- Right landing leg of a spray drone; it also supports the tank from below.
- Datum: ground z = 0, aircraft's middle x = 0; y forward.
- Two cross members take it at y = -133 and 240, z 445. Each has a bore 32.2 mm across flats, open at x = 142 and free to x = 95, with a vertical M6 screw at x = 129.5.
- The tank's floor rests on it at (228, 25), on an axis 186 mm high, and is strapped to it there, with screws 30 mm to either side of the axis. The floor slopes by 20 degrees.
- The aircraft must stand at least 440 mm wide and 480 mm long.
- Landing at 3 g: 735 N from the tank, 770 N from the two cross members together.
- Mud, stones, spray chemicals.
- 5,000 a year.

One tube can do both jobs if it is bent into a W: down from the rear member to the ground, up to an arch under the tank, down again, and up to the front member. There is no joint to crack or to trap chemicals.

The bores set 32 mm outside. With a 1.5 mm wall, the tank's 735 N on the 420 mm between the nearest ground contacts gives 77 N m, or 74 MPa. 6061-T6 yields at about 240 MPa. A drop test must confirm the whole leg.

All eight bends have one radius, 70 mm, so one tool makes them. That is tight for this wall, so the tube is bent over a mandrel in the softer T4 temper and aged to T6 afterwards. The arch keeps about 100 mm straight for the tank's floor and its strap. The straights on the ground span 542 mm in length, and left and right stand 492 mm apart.

Both upper corners lie at x = 210, so their bends begin at x = 145, 3 mm clear of the bores. With the corners at x = 202 the bends would begin at x = 138, about 4 mm inside the bores. At the mouth the tube's underside would then have dropped by just over 0.1 mm, which is all the gap there is, and the leg could bind.

The two 6.2 mm screw holes are drilled after bending, and paint protects the tube. The 47 mm at each end that sit in the bores are masked from the paint, since a coat of 0.06 to 0.1 mm would take up most or all of the gap of 0.1 mm a side. Spray can creep in there, so the whole tube is anodised after drilling and before painting. A layer of 0.015 mm adds under 0.01 mm a side.

CAD program (build123d, mm):

```python
"""Leg right."""

import math
from collections import namedtuple
from build123d import *

RAIL_X = 129.5
MEMBER_Y = (-133, 240)
MEMBER_Z = 445
LEG_D, LEG_WALL, LEG_BEND = 32, 1.5, 70
ARCH_X, ARCH_Z = 228, 186
LEG = [(95, MEMBER_Y[0], MEMBER_Z), (210, MEMBER_Y[0], MEMBER_Z), (246, -366, LEG_D / 2), (246, -135, LEG_D / 2), (ARCH_X, -75, ARCH_Z),
       (ARCH_X, 125, ARCH_Z), (246, 185, LEG_D / 2), (246, 392, LEG_D / 2), (210, MEMBER_Y[1], MEMBER_Z), (95, MEMBER_Y[1], MEMBER_Z)]  # the upper bends begin at x = 145, clear of the members' bores
CUT = Mode.SUBTRACT
Z = Vector(0, 0, 1)
PITCH = {2.5: 0.45, 3: 0.5, 4: 0.7, 5: 0.8, 6: 1.0, 8: 1.25, 16: 1.5}
Drilled = namedtuple("Drilled", "at along d depth kind", defaults=["plain"])  # kind: plain, ream, tap (through) or blind (tapped)


def plane(axis, level=0):
    """The sketch plane across an axis. Its coordinates are (x, y) across Z, (y, z) across X and (x, z) across Y."""
    return {"Z": Plane.XY.offset(level), "X": Plane.YZ.offset(level), "Y": Plane.XZ.offset(-level)}[axis]


def sketch(outline, grow=0.0):
    """A face from a diameter, or from corners (u, v) and (u, v, radius). grow moves its sides outward."""
    if not isinstance(outline, list):
        return Face(Wire.make_circle(outline / 2 + grow))
    if sum(a[0] * b[1] - a[1] * b[0] for a, b in zip(outline, outline[1:] + outline[:1])) < 0:
        outline = outline[::-1]
    points, turns = [Vector(*p[:2]) for p in outline], []
    for k, p in enumerate(points):
        a, b = (p - points[k - 1]).normalized(), (points[(k + 1) % len(points)] - p).normalized()
        angle = math.atan2(a.cross(b).Z, a.dot(b))
        p = p + (a + b).cross(Z) * (grow / (1 + a.dot(b)))
        r = outline[k][2] if len(outline[k]) > 2 else 0
        if r:
            r = max(r + (grow if angle > 0 else -grow), 0.2)
            reach = r * abs(math.tan(angle / 2))
            turns.append([p - a * reach, p + (b - a).normalized() * (r / math.cos(angle / 2) - r), p + b * reach])
        else:
            turns.append([p])
    edges = []
    for turn, following in zip(turns, turns[1:] + turns[:1]):
        if len(turn) == 3:
            edges.append(Edge.make_three_point_arc(*turn))
        if (following[0] - turn[-1]).length > 1e-5:
            edges.append(Edge.make_line(turn[-1], following[0]))
    return Face(Wire(edges))


def pattern(solid, axis, at, mode):
    """Adds or cuts a solid at each place of the sketch plane, or each Location. Outside a builder it only gives the solids."""
    copies = [solid.moved(p if isinstance(p, Location) else Pos(plane(axis).from_local_coords(p))) for p in at]
    if BuildPart._get_context(log=False) is not None and mode != Mode.PRIVATE:
        add(copies, mode=mode)
    return copies


def spun(profile, axis="Z", at=((0, 0),), mode=Mode.ADD):
    """A revolve of corners (radius, level)."""
    solid = Solid.revolve(Plane.XZ * sketch(profile), 360, Axis.Z)
    return pattern({"Z": solid, "X": solid.rotate(Axis.Y, 90), "Y": solid.rotate(Axis.X, -90)}[axis], axis, at, mode)


def aim(at, way):
    """The place whose z axis points this way."""
    return Location(Plane(Vector(at), z_dir=Vector(way)))


def drill(holes):
    """Cuts drilled holes. A blind thread has its tap drill three pitches deeper, and the drill's point."""
    tools = []
    for h in holes:
        profile = [(0, 0), (h.d / 2, 0), (h.d / 2, h.depth), (0, h.depth)]
        if h.kind == "blind":
            core, floor = (h.d - PITCH[h.d]) / 2, h.depth + 3 * PITCH[h.d]
            profile[3:] = [(core, h.depth), (core, floor), (0, floor + 0.6 * core)]
        tools += spun(profile, at=[aim(h.at, h.along)], mode=Mode.PRIVATE)
    add(tools, mode=CUT)


def centre_line(points, radius):
    """Straights and bends of one radius through the corners of a tube."""
    points, edges = [Vector(p) for p in points], []
    last = points[0]
    for before, p, after in zip(points, points[1:], points[2:]):
        a, b = (p - before).normalized(), (after - p).normalized()
        half = math.radians(a.get_angle(b)) / 2
        reach = radius * math.tan(half)
        if (p - a * reach - last).length > 1e-4:
            edges.append(Edge.make_line(last, p - a * reach))
        last = p + b * reach
        edges.append(Edge.make_three_point_arc(p - a * reach, p + (b - a).normalized() * (radius / math.cos(half) - radius), last))
    return Wire([*edges, Edge.make_line(last, points[-1])])


def bent_tube(points, radius, outside, bore):
    path = centre_line(points, radius)
    with BuildPart() as part:
        with BuildSketch(Plane(path @ 0, z_dir=path % 0)):
            Circle(outside / 2)
            Circle(bore / 2, mode=CUT)
        sweep(path=path)
    return part.part


def leg_points(side):
    return [(side * x, y, z) for x, y, z in LEG]


def leg_holes(side):
    return [Drilled((side * RAIL_X, y, MEMBER_Z + LEG_D / 2), -Z, 6.2, LEG_D + 1) for y in MEMBER_Y]


side = 1

with BuildPart() as part:
    add(bent_tube(leg_points(side), LEG_BEND, LEG_D, LEG_D - 2 * LEG_WALL))
    drill(leg_holes(side))  # then anodised all over, and painted with the 47 mm at each end masked

result = part.part
```
